This block ties the hot end of a filament print head to its carrier plate, whose face lies 10 mm from the filament's axis, and must hold against a feed force of 67 N that pushes the hot end away. Heights count from the hot end's collar, 11 across, which rests under the block: above it stands a plain spigot, 7.94 across and 10 long, a push-in fitting with a 5 mm long M6 thread seats at 41, and a 4 mm plastic liner runs between them. Two M3 × 12 screws come through the 5 mm plate at heights 29 and 15, 8 to either side of the axis (the upper one on the left, looking toward the plate), the hot end must be free to face any way until it is fixed, and 2,500 are needed a year.

The neighbours give the height, 41, and half the depth, 10. I make the block 20 deep so the filament runs through its middle, and 26 wide, which leaves 3.5 mm beside the M3 threads. Aluminium 6061 is light and mills fast.

All bores on the axis line up: an M6 thread 7 deep at the top, a 4.1 mm way for the liner, and from below an 8 mm socket 11 deep. The spigot is 10 long, so the collar seats on the underside before the spigot bottoms.

An M4 set screw from the front grips the spigot 5 mm above the collar. That leaves the hot end free to turn until it is tightened. It holds against the feed by friction alone: with 1 kN on the screw and 0.15 at both contacts, about 300 N against 67. The side holes are drilled in a jig.

The part in CadQuery (millimetres):

```python
"""Cold block."""

import cadquery as cq

PITCH = {3: 0.5, 4: 0.7, 5: 0.8, 6: 1, 8: 1.25, 10: 1.5, 12: 1.75, 16: 2, 20: 2.5}
COLD_SIZE = (26, 20, 41)
COLD_SCREWS = ((-8, -12), (8, -26))


def tap_drill(m):
    return round(m - PITCH[m] + 0.01, 1)


w, h, t = COLD_SIZE
TOP = cq.Workplane("XY")
BOTTOM = cq.Workplane("XY", origin=(0, 0, -t))
COLD_JIG = cq.Workplane("XZ", origin=(0, h / 2, 0))
COLD_CLAMP = cq.Workplane("XZ", origin=(0, -h / 2, 5 - t))  # the hot end turns to any side before it is clamped

# the top face is z = 0
piece = cq.Workplane("XY").rect(w, h).extrude(-t).edges("|Z").fillet(2)

# tube fitting
piece = piece.copyWorkplane(TOP).circle(6 / 2).cutBlind(-7)
piece = piece.copyWorkplane(TOP).circle(tap_drill(6) / 2).cutBlind(-7 - 2 * PITCH[6])

# filament way
piece = piece.copyWorkplane(TOP).circle(4.1 / 2).cutBlind(-31)

# heat break
piece = piece.copyWorkplane(BOTTOM).circle(8 / 2).cutBlind(11)

# screws
piece = piece.copyWorkplane(COLD_JIG).pushPoints(COLD_SCREWS).circle(3 / 2).cutBlind(8)
piece = piece.copyWorkplane(COLD_JIG).pushPoints(COLD_SCREWS).circle(tap_drill(3) / 2).cutBlind(8 + 2 * PITCH[3])

# clamp screw
piece = piece.copyWorkplane(COLD_CLAMP).circle(4 / 2).cutBlind(-8)

result = piece
```
